A small gear pump hangs inside a tank of ice cream mix, on the tank's rear wall. That wall is 1.5 mm stainless, too thin to hold or seal it. Provide the seat between them.

Datum is the pump's centre, seen from the front. The pump's body is 92 mm square with 8 mm corners. Its rear face has an O-ring groove from 63.8 to 69.6 mm in diameter, centred on the datum. The 10 mm drive shaft passes 12.75 above centre, and the wall behind has a 21 mm hole there. Two M6 studs stand at (-37, 25) and (37, -25). Hand nuts on them hold the pump, which comes off every day.

At 1.5 bar the pump's cover pushes forward with up to 570 N, shared by the studs. The tank's floor is 53.5 below centre. All of it touches food. We build 300 a year.

The O-ring wants a flat face, and the studs want thread. Both ask for thickness that the 1.5 mm wall hasn't got.

I use 6 mm stainless 304, laser-cut and welded to the wall. Two M6 holes tapped right through give six turns of thread for 285 N each; the wall alone would give one and a half. The plate also stays flatter under welding than thin sheet.

The outline repeats the pump's 92 mm square with 8 mm corners, so no ledge collects mix. The shaft's hole is 14 mm, which leaves 2 mm all round.

The seal's track stays whole: the shaft's hole reaches 19.8 mm from centre and the studs begin at 41.7, while the groove lies between 31.9 and 34.8. The steel is passivated after welding, as it stands in mix.

The model, in OpenSCAD:

```openscad
// Pump seat.

$fn = 96;

PUMP_SIDE = 92;
PUMP_SEAT = 6;
PUMP_STUD = 37;
PUMP_MODULE = 1.5;
PUMP_TEETH = 17;
PUMP_HALF = PUMP_MODULE * PUMP_TEETH / 2;
PUMP_STUDS = [[-PUMP_STUD, 25], [PUMP_STUD, -25]];

// A plate from y = 0 to thick, with its profile drawn in x and z.
module front(thick) {
    translate([0, thick, 0])
        rotate([90, 0, 0])
            linear_extrude(height = thick)
                children();
}

// A centred square with rounded corners.
module oblong(side, radius) {
    offset(r = radius)
        offset(delta = -radius)
            square(side, center = true);
}

module holes(points, d) {
    for (point = points)
        translate(point)
            circle(d = d);
}

front(PUMP_SEAT)
    difference() {
        oblong(PUMP_SIDE, 8);
        holes([[0, PUMP_HALF]], 14);
        holes(PUMP_STUDS, 6);
    }
```
